The servo reads its angle from a sensor under the output gear, and any slack between the two shows up as steering play. We need a small link that joins them with none. The gear, in brass, offers a slot open downward on its axis: oblong with round ends, 5.0 x 3.2 mm overall and 2.5 mm deep. The sensor's 3.0 mm plastic shaft rises on the same axis and ends in a blade 1.2 mm thick, with flats 3 mm long; its tip is bevelled 0.3 mm all round and stops 0.3 mm short of the slot's ceiling. The link goes into the gear first, then gear and link are lowered blind onto the blade. It carries only the sensor's friction, over 110 degrees each way. Some grease, -10 to +50 degrees C. One per servo, 100,000 a year.

Zero slack means interference on both sides, so the material has to give. Nylon does, and at this size it moulds quickly in one piece.

The outside is 5.08 x 3.28 mm, 0.08 mm over the gear's slot each way, so it stays put when pressed in. The full 2.5 mm height fills the slot.

Gripping the whole blade that tightly would push hard on the sensor's shaft during assembly. The through slot is therefore 3.2 x 1.4 mm, free of the blade, with four round ribs reaching in from its long sides. Opposite ribs stand 1.12 mm apart as moulded. The gear squeezes the link by 0.08 mm and closes its slot by about as much, so in place they stand near 1.04 mm apart and pinch the 1.2 mm blade by about 0.16 mm. They lie 0.9 mm either side of the axis, which gives them a lever against twist. The push onto the blade has to be tried with the first mouldings: if it is too hard on the sensor, ribs 0.04 mm lower bring the pinch back to 0.08 mm.

The outer edges have 0.2 mm chamfers at both ends, so it starts squarely in the gear either way up.

The part in CadQuery (millimetres):

```python
"""Potentiometer key."""

import cadquery as cq

KEY_L, KEY_W, KEY_H, KEY_CHAMFER = 5.0, 3.2, 2.5, 0.2
KEY_GRIP, KEY_SLOT, KEY_RIB_D = 0.08, (3.2, 1.4), 0.6  # tight in the gear, and by four ribs on the blade: no motion is lost
POT_SHAFT = 3.0
BLADE_T = 1.2


key = (
    cq.Workplane("XY")
    .slot2D(KEY_L + KEY_GRIP, KEY_W + KEY_GRIP)
    .extrude(KEY_H)
    .faces("|Z")
    .edges()
    .chamfer(KEY_CHAMFER)
)
ribs = (
    cq.Workplane("XY")
    .rarray(0.6 * POT_SHAFT, BLADE_T - KEY_GRIP + KEY_RIB_D, 2, 2)
    .circle(KEY_RIB_D / 2)
    .extrude(KEY_H)
)
slot = cq.Workplane("XY").rect(*KEY_SLOT).extrude(KEY_H).cut(ribs)

result = key.cut(slot)
```
